In a bicycle pedal, 14 loose balls of 3.175 mm need an outer track at the crank end of a soft aluminium platform that turns round its axle. The track part goes into a 19.54 mm bore down to a shoulder, whose corner can be cut to suit; measured from that shoulder toward the crank, the ball centres lie at 2.45 mm on a 14.67 mm pitch circle, a rubber seal begins at 7 mm, and an 11.5 mm axle passes through the middle without touching. The balls press outward and toward the shoulder at about 50 degrees, with 705 N of radial load on the row in the pedal's strength test, in grease; the yearly need is 100,000, and cost matters more than the last bit of smoothness.

The balls need a hard surface and the aluminium can't give one, so this is a cup drawn from 0.8 mm strip of 16MnCr5, pierced after drawing and case-hardened. I leave it unground to save cost.

The inside corner is the ball track. Its radius is 1.8 mm against the ball's 1.59, so the ball bears on the curve at a slant and takes both radial load and thrust. The outside corner is 2.6 mm, which keeps one wall thickness all round, as drawing wants.

It is 19.6 mm across, so it presses in 0.06 mm tight, and thrust pushes it onto the shoulder. A height of 6.5 mm leaves 3.9 mm of straight wall to grip the bore and ends 0.5 mm short of the seal. The 13 mm hole clears the axle by 0.75 mm all round. Without grinding the diameter will scatter by about 0.03 mm, so the press force will vary.

The model, in FreeCAD:

```python
"""Crank cup."""

import math

import FreeCAD as App
import Part
from FreeCAD import Vector

RACE_R = 1.8
CUP_WALL = 0.8
CUP_HEIGHT = 6.5
CRANK_CUP_D = 19.6
CRANK_CUP_HOLE = 13
CUP_CORNER = RACE_R + CUP_WALL

diameter = CRANK_CUP_D
hole = CRANK_CUP_HOLE

outside, inside = (diameter / 2, 0), (diameter / 2 - CUP_WALL, CUP_WALL)

# Both corner arcs share one centre
corner = Vector(outside[0] - CUP_CORNER, 0, CUP_CORNER)
diagonal = Vector(math.sqrt(0.5), 0, -math.sqrt(0.5))

p1 = Vector(hole / 2, 0, 0)
p2 = Vector(outside[0] - CUP_CORNER, 0, 0)
p3 = Vector(outside[0], 0, CUP_CORNER)
p4 = Vector(outside[0], 0, CUP_HEIGHT)
p5 = Vector(inside[0], 0, CUP_HEIGHT)
p6 = Vector(inside[0], 0, CUP_WALL + RACE_R)
p7 = Vector(inside[0] - RACE_R, 0, CUP_WALL)
p8 = Vector(hole / 2, 0, CUP_WALL)

profile = Part.Wire([
    Part.LineSegment(p1, p2).toShape(),
    Part.Arc(p2, corner + diagonal * CUP_CORNER, p3).toShape(),
    Part.LineSegment(p3, p4).toShape(),
    Part.LineSegment(p4, p5).toShape(),
    Part.LineSegment(p5, p6).toShape(),
    Part.Arc(p6, corner + diagonal * RACE_R, p7).toShape(),
    Part.LineSegment(p7, p8).toShape(),
    Part.LineSegment(p8, p1).toShape(),
])

result = Part.Face(profile).revolve(Vector(0, 0, 0), Vector(0, 0, 1), 360)
Part.show(result)
```
